- Insulates one stator slot from the coils wound into it.
- The slot is 45 mm long. Radii from the stator's axis: round foot at 30.8 mm, with a corner radius of 1.65 mm; underside of the tooth tips at about 48.2 mm.
- The flanks spread by 13.3 degrees and stand 7 mm apart under the tips.
- The mouth between the tips is 2 mm wide. Wire 1.2 mm thick is wound in through it and must not be obstructed.
- The outermost turn of each coil is pressed toward the underside of a tip.
- Moulded insulators cover both end faces of each tooth, and 0.25 mm beyond each flank.
- 48 V winding, about 125 °C in steady running.
- 135,000 a year.

The wire can touch steel at the foot, on both flanks and under the tips, so one piece covers all of them. PET film faced with polyester fleece, 0.25 mm thick in all, insulates 48 V and takes little room from the copper. It is also exactly what the end insulators overlap beside the tooth.

At 135,000 a year it is cut flat on a steel-rule die and folded hot.

- The fold follows the round foot, and its legs follow the flanks up to the tips.
- There each leg turns in with a 0.25 mm inside radius and ends in a straight lip 2 mm long. The lips stop about 2 mm apart, level with the slot's mouth. Shorter ones would leave bare steel over the outermost turn; longer ones would stand in the wire's way.
- The length is 45 mm, flush with the stack, so the end insulators can sit flat on the steel.

The part in build123d (millimetres):

```python
"""Slot liner. A fold of film about its own z axis, open toward +x, with a lip turned in under each tooth tip."""

import math
from build123d import *

SLOTS = 27
STACK = 45
TOOTH_W = 4.2
TIP_R = 48.2
SLOT_FOOT_R = 32.5
SLOT_PITCH = 360 / SLOTS
STACK_Z = STACK / 2
FOOT_RADIUS = SLOT_FOOT_R * math.sin(math.radians(SLOT_PITCH / 2)) - TOOTH_W / 2
LINER_T, LINER_BEND_R, LINER_LIP = 0.25, 0.25, 2  # its lips line the tooth tips as far as the slot's mouth
LINER_LEG = TIP_R - SLOT_FOOT_R * math.cos(math.radians(SLOT_PITCH / 2)) - LINER_BEND_R - LINER_T


def polar(r, angle, z=0):
    return Vector(r * math.cos(math.radians(angle)), r * math.sin(math.radians(angle)), z)


half, r, bend = SLOT_PITCH / 2, FOOT_RADIUS - LINER_T / 2, LINER_BEND_R + LINER_T / 2
roots = [polar(r, side * (90 + half)) for side in (1, -1)]
with BuildPart() as liner:
    with BuildSketch():
        with BuildLine():
            ThreePointArc(roots[0], (-r, 0), roots[1])
            for side, root in zip((1, -1), roots):
                outward, inward = polar(1, side * half), polar(1, side * (half - 90))
                leg = Line(root, root + outward * LINER_LEG)
                corner = TangentArc(leg @ 1, leg @ 1 + (outward + inward) * bend, tangent=outward)
                Line(corner @ 1, corner @ 1 + inward * LINER_LIP)
        trace(line_width=LINER_T)
    extrude(amount=STACK_Z, both=True)

result = liner.part
```
